Motors and gears at the back of a robot's forearm need a weatherproof skin that pulls off rearward. Take the forearm's roll axis as datum, with x forward from above the elbow's axle. A fixed motor lies between x = −20 and 68, and its corners reach 51.5 mm from the axis; a turning one, 27 mm in radius, ends at x = −120. A front cap meets the skin at x = 64, and its tongue reaches back to x = 43 at the bottom, to shut the skin's slot ahead of the neck. The aluminium neck comes up from below, from 24 mm on the far side to 38 on the near side and from x = −26 to 40, up to 24 under the axis; its flanks have M3 threads at x = −18 and 27, 36 under the axis. The upper arm's round end swings 58 mm under the axis. Fifty a year.

The fixed motor's corner sets the size: a round shell with 52.5 mm inside radius clears it by 1 mm. With a 2.5 mm wall it is 110 mm across, and it tapers slightly to the rear. Its closed back stands at x = −124, which leaves 1.5 mm behind the turning motor.

Sintered nylon suits 50 a year, since a mould for this shape would need slides. It is filled and painted.

Below the barrel a skirt wraps the neck and stops 55 mm under the axis, 3 mm above the swinging arm. It has a slot open to the front, for the cover to slide on from behind past the neck. At the neck's own 62 mm, a filled and painted print would jam on it, so the slot is 62.6 mm wide, 0.3 more on each side, the bosses' faces included; the screws then draw the walls in. Four M3 screws go into the neck's flanks, through bosses 10 mm wide. The neck stands off centre, so the far side's bosses are longer, 16.7 mm against 3.7, and only there are the screws' heads sunk.

The cover's shape alone doesn't keep the weather out. It meets the front cap edge to edge, with no lip or seal, right over the fixed motor's tail, and round the neck 1 mm stays open behind and 3 mm ahead. The cap's tongue is 61.4 mm wide, so the slot leaves 0.6 mm open on each side of it. Neutral-cure silicone therefore seals them all. A bead goes on the cap's rear edge just before the cover is pushed home, since no gap is left there to fill afterwards; once the screws are in, the gaps round the neck and beside the tongue are filled. The silicone is cut again to pull the cover off.

The part in OpenSCAD (millimetres):

```openscad
// Elbow cover. Origin on the elbow's axle, 108 under the roll axis; +x forward, +y to the near side, +z up.

$fn = 96;
eps = 0.01;

ELBOW_OFFSET = 108;
LINK_R = 50;
COVER_WALL = 2.5;
BARREL_Y = [-24, 38];
HOUSING_R = 55;
HOUSING_X = [-124, 72];
ROLL_X = [-20, 64];
CLEARANCE = 3.4;  // M3
CAP_HEAD = 5.5;
SCREW_LENGTH = 10;
SCREW_X = [-18, 27];
SCREW_Z = 72;
LEDGE_Z = ELBOW_OFFSET - 24;

rear = HOUSING_X[0];
front = ROLL_X[1];
far = BARREL_Y[0];
near = BARREL_Y[1];

// Points of the arc that rounds corner p, between its neighbours a and b.
function rounded(a, p, b, r) =
    let (
        u = (a - p) / norm(a - p),
        v = (b - p) / norm(b - p),
        half = acos(u * v) / 2,
        centre = p + (u + v) / norm(u + v) * r / sin(half),
        first = p + u * r / tan(half) - centre,
        last = p + v * r / tan(half) - centre,
        start = atan2(first[1], first[0]),
        sweep = sign(cross(first, last)) * (180 - 2 * half),
        steps = max(4, ceil(abs(sweep) / 5))
    )
    [for (i = [0:steps])
        let (t = start + sweep * i / steps)
        centre + r * [cos(t), sin(t)]];

module block(x0, x1, y0, y1, z0, z1) {
    translate([x0, y0, z0])
        cube([x1 - x0, y1 - y0, z1 - z0]);
}

// A round housing along the roll axis, slightly tapered behind x = -40.
module housing(r, x0, x1, corner) {
    a = [0, x0];
    b = [r - 2, x0];
    c = [r, -40];
    d = [r, x1];
    translate([0, 0, ELBOW_OFFSET])
        rotate([0, 90, 0])
            rotate_extrude($fn = 180)
                polygon(concat([a], rounded(a, b, c, corner), rounded(b, c, d, 300), [d, [0, x1]]));
}

// Places of the housing screws, with z out of the cover.
module near_screws() {
    for (x = SCREW_X)
        translate([x, near + 3, SCREW_Z])
            rotate([-90, 0, 0])
                children();
}

module far_screws() {
    for (x = SCREW_X)
        translate([x, far - 3, SCREW_Z])
            rotate([90, 0, 0])
                children();
}

module boss(d, height) {
    translate([0, 0, -3])
        cylinder(d = d, h = height);
}

// Clearance hole, with a counterbore as deep as room.
module pass_hole(room) {
    translate([0, 0, -SCREW_LENGTH])
        cylinder(d = CLEARANCE, h = SCREW_LENGTH + eps);
    cylinder(d = CAP_HEAD + 1, h = room);
}

module cover() {
    difference() {
        union() {
            difference() {
                union() {
                    housing(HOUSING_R, rear, front, 7);
                    // the skirt round the neck
                    translate([0, near + 3, 0])
                        rotate([90, 0, 0])
                            linear_extrude(near - far + 6)
                                polygon([[-42, LINK_R + 3], [39, LINK_R + 3], [39, 90], [-66, 90], [-66, 66]]);
                }
                housing(HOUSING_R - COVER_WALL, rear + COVER_WALL, front + eps, 5);
            }
            near_screws() boss(10, 4);
            far_screws() boss(10, 17);
        }
        // slides past the neck with 0.3 free on each side; the gaps are sealed with silicone
        block(-27, front + 1, far - 0.3, near + 0.3, 40, LEDGE_Z);
        near_screws() pass_hole(25);
        far_screws() pass_hole(25);
    }
}

cover();
```
